This carriage lifts the dispensing valve of a benchtop robot through 106 mm. 400 are built a year.

Datum: the front face of its two rail blocks, midway between them in height and on the housing's centreline.
- Blocks: 43 apart vertically, 12 right of centre, 32 wide, 42 long; each has four M3 holes, 20 x 25, 4 deep
- Belt clamp behind the face: M4 at 16.5 left, 20.5 and 29.5 below
- A fixed cover strip 68 wide stands 9 to 12 ahead; the housing's walls are at ±40 and reach 12 ahead
- The valve's plate lies 20 ahead, with M3 screws at ±42, and 21, 49 and 77 below
- At the lowest position the housing's end cap begins 73 below and reaches 9 ahead. A rail stop 12 wide, in line with the blocks, begins 44.5 below with its buffer and reaches 4.5 ahead
- Worst load: the motor drives the needle into the work with 125 N, 49 ahead

The valve's plate is in front of a fixed strip and the blocks are behind it, so the slide has to reach round both edges. I mill it from aluminium 6061-T6 plate: the base from below, then ribs and holes from above.

The base is 8 mm thick and passes 1 mm behind the strip. Two 5 mm ribs run in the 6 mm slots beside it, and widen to 92 mm in front to meet the plate's screws. Strength does not set their thickness: 125 N at 49 mm on two ribs 50 mm long gives about 1.5 MPa. The slots do.

Below the blocks the base is cut away between two legs, because the rail stop would hit it. The widened parts reach 83 mm down and pass in front of the end cap, so the lowest plate screws are supported at full travel.

A shoulder under the base lies against the blocks and keeps the slide parallel to the rail.

The model, in CadQuery:

```python
"""Z slide, from the brief's datum: x points up, y to the left and z ahead. Its ribs reach down beyond its blocks, and their flares pass in front of the lower end cap: the needle comes to 0.5 above the fixture plate."""

import cadquery as cq

M3, M3_CLEAR, M3_SINK = 3, 3.4, 6
M4_CLEAR, M4_SINK = 4.5, 7.5


def mirrored(points):
    """The points and their twins across the second axis."""
    return [(side * a, b) for side in (-1, 1) for a, b in points]


def grid(firsts, seconds):
    return [(a, b) for a in firsts for b in seconds]


WALL = 3
BLOCK_TOP = 41
CARRIAGE_T = 8
MODULE_H = 53
DATUM_W, DATUM_H = 2.5, 2  # the shoulders that rails and blocks lie against
CLAMP_SCREWS = mirrored([(4.5, 4.5)])
GUIDE_BLOCK_W, GUIDE_BLOCK_L = 32, 42  # MGN15C
GUIDE_HOLES, GUIDE_HOLE_DEPTH = grid((-10, 10), (-12.5, 12.5)), 4
BLOCK_SCREW_L, BLOCK_SCREW_SPARE = 8, 0.5  # a block's screws end short of the floor of its blind holes
HEAD_LOW = 258
HEAD_HALF = 43
Z_RAIL, Z_BLOCKS, Z_CARRIAGE, Z_CLAMP, Z_LINE = -12, 21.5, 185, -25, 12

RISER_T = 5
FLARE_LOW = MODULE_H + 1
SLIDE_HALF = Z_BLOCKS + GUIDE_BLOCK_L / 2
SLIDE_RISER, SLIDE_OVERHANG, Z_FLARE, Z_FLARE_TOP = (-65, -15), 18, 46, 61
SHIELD_LOW = 281
SHIELD_SCREWS = grid((-42, 42), (85, 113, 141))

# From the carriage's middle.
BLOCK_SCREWS = [(x + a, Z_RAIL + b) for x in (-Z_BLOCKS, Z_BLOCKS) for a, b in GUIDE_HOLES]
# Their heads' height above the blocks.
BLOCK_SCREW_SEAT = BLOCK_SCREW_L + BLOCK_SCREW_SPARE - GUIDE_HOLE_DEPTH
SLIDE_CLAMP_SCREWS = [(Z_CLAMP + x, Z_LINE + y) for x, y in CLAMP_SCREWS]
SLIDE_SCREWS = [(SHIELD_LOW + z - HEAD_LOW - Z_CARRIAGE, x) for x, z in SHIELD_SCREWS]


def block(x0, x1, y0, y1, z0, z1):
    return (
        cq.Workplane("XY")
        .box(abs(x1 - x0), abs(y1 - y0), abs(z1 - z0))
        .translate(((x0 + x1) / 2, (y0 + y1) / 2, (z0 + z1) / 2))
    )


half = HEAD_HALF - WALL - 0.5
inner = half - RISER_T

notch = block(-3 * SLIDE_HALF, -SLIDE_HALF, -inner, inner, 0, CARRIAGE_T).edges("|Z").fillet(8)
part = block(SLIDE_RISER[0], SLIDE_HALF, -half, half, 0, CARRIAGE_T).cut(notch)

# Two ribs that pass the slots beside a cover strip, and widen in front of it.
start, end = SLIDE_RISER
top = Z_FLARE_TOP - BLOCK_TOP
for side in (-1, 1):
    part = part.union(block(start, end, side * half, side * inner, 0, top))
    part = part.union(
        block(start - SLIDE_OVERHANG, end, side * inner, side * Z_FLARE, FLARE_LOW - BLOCK_TOP, top)
    )

# Under a carriage: the shoulder for one row of its blocks; and the holes for blocks and belt clamp.
edge = Z_RAIL + GUIDE_BLOCK_W / 2
part = part.union(block(-SLIDE_HALF, SLIDE_HALF, edge, edge + DATUM_W, -DATUM_H, 0))

carriage_face = cq.Workplane("XY", origin=(0, 0, CARRIAGE_T))
flare_face = cq.Workplane("XY", origin=(0, 0, top))
result = (
    part.copyWorkplane(carriage_face)
    .pushPoints(BLOCK_SCREWS)
    .cboreHole(M3_CLEAR, M3_SINK, CARRIAGE_T - BLOCK_SCREW_SEAT)
    .copyWorkplane(carriage_face)
    .pushPoints(SLIDE_CLAMP_SCREWS)
    .cboreHole(M4_CLEAR, M4_SINK, 4.5)
    .copyWorkplane(flare_face)
    .pushPoints(SLIDE_SCREWS)
    .hole(M3, Z_FLARE_TOP - FLARE_LOW)
)
```
